We need a pin that guides a vacuum drive unit onto its chamber floor and fixes its position there. Three are used per unit, 900 a year.

Take the aluminium flange's underside as zero. The flange has a 9 mm recess, 1 mm deep, and from its floor a 6 mm reamed hole goes 12 mm further in. The chamber floor lies against the underside and has an 8.2 mm hole, 9 mm deep, on the same axis. The unit weighs up to 10 kg and is lowered by hand, so the pin must find its hole from a millimetre off.

The bolts normally hold the drive's torque. If they slip, one pin may see 400 N sideways at the joint. The pin stands in vacuum and is never removed.

The pin has to stay in aluminium, lead itself into a hole and survive one sideways load. I turn it from 303 stainless, which needs no plating in vacuum.

The shank is 6.03 mm, a 0.03 mm press in the 6 mm hole, and 10 mm long, so it ends before the hole does. An 8 mm shoulder seats on the recess floor and sets the height.

Above the flange's face the 8 mm diameter continues for 1.5 mm, which locates in the 8.2 mm hole. It then tapers to 5 mm at the tip, 7.5 mm up. The tip can enter 1.6 mm off centre.

With 400 N at the middle of the land, 1.75 mm above the shoulder, the shank bends at 400 × 1.75 / 21 = 33 MPa. That is low for this steel.

A 2 mm vent hole runs right through the pin along its axis. A solid pin would shut in the air in the last 2 mm of its blind hole, at least 28.3 × 2 = 57 mm³, which would seep into the chamber for a long time. Through the vent this air reaches the tip, which ends 1.5 mm short of the floor hole's bottom, and leaves round the land and between flange and floor. The vent takes only about 1% off the shank's strength in bending.

The model, in build123d:

```python
"""Locating pin. Its origin is the shoulder, 1 mm inside the flange's underside; Z points out of the flange, which is down in use."""

import math
from build123d import *

PRESS = 0.03
EDGE = 0.5
PIN_D, PIN_TIP_D, PIN_H, PIN_LAND = 8, 5, 7.5, 1.5
PIN_SHANK_D = 6
PIN_SHANK_L = 10
PIN_SEAT_DEPTH = 1
PIN_VENT_D = 2  # right through, to let the air out of the blind hole behind the shank


def chamfered(profile):
    """The corners (diameter, z) of a turned profile whose rows are (diameter, z) or (diameter, z, chamfer)."""
    corners = []
    for k, (d, z, *edge) in enumerate(profile):
        if not edge:
            corners.append((d, z))
            continue
        for other in (profile[k - 1], profile[(k + 1) % len(profile)]):
            share = edge[0] / math.hypot((other[0] - d) / 2, other[1] - z)
            corners.append((d + (other[0] - d) * share, z + (other[1] - z) * share))
    return corners


def half_section(profile):
    return Plane.XZ * Face(Wire.make_polygon([(d / 2, z) for d, z in chamfered(profile)]))


PIN_PROFILE = [(PIN_VENT_D, -PIN_SHANK_L), (PIN_SHANK_D + PRESS, -PIN_SHANK_L, EDGE), (PIN_SHANK_D + PRESS, 0), (PIN_D, 0), (PIN_D, PIN_SEAT_DEPTH + PIN_LAND),
               (PIN_TIP_D, PIN_SEAT_DEPTH + PIN_H), (PIN_VENT_D, PIN_SEAT_DEPTH + PIN_H)]

with BuildPart() as pin:
    revolve(half_section(PIN_PROFILE), Axis.Z)

result = pin.part
```
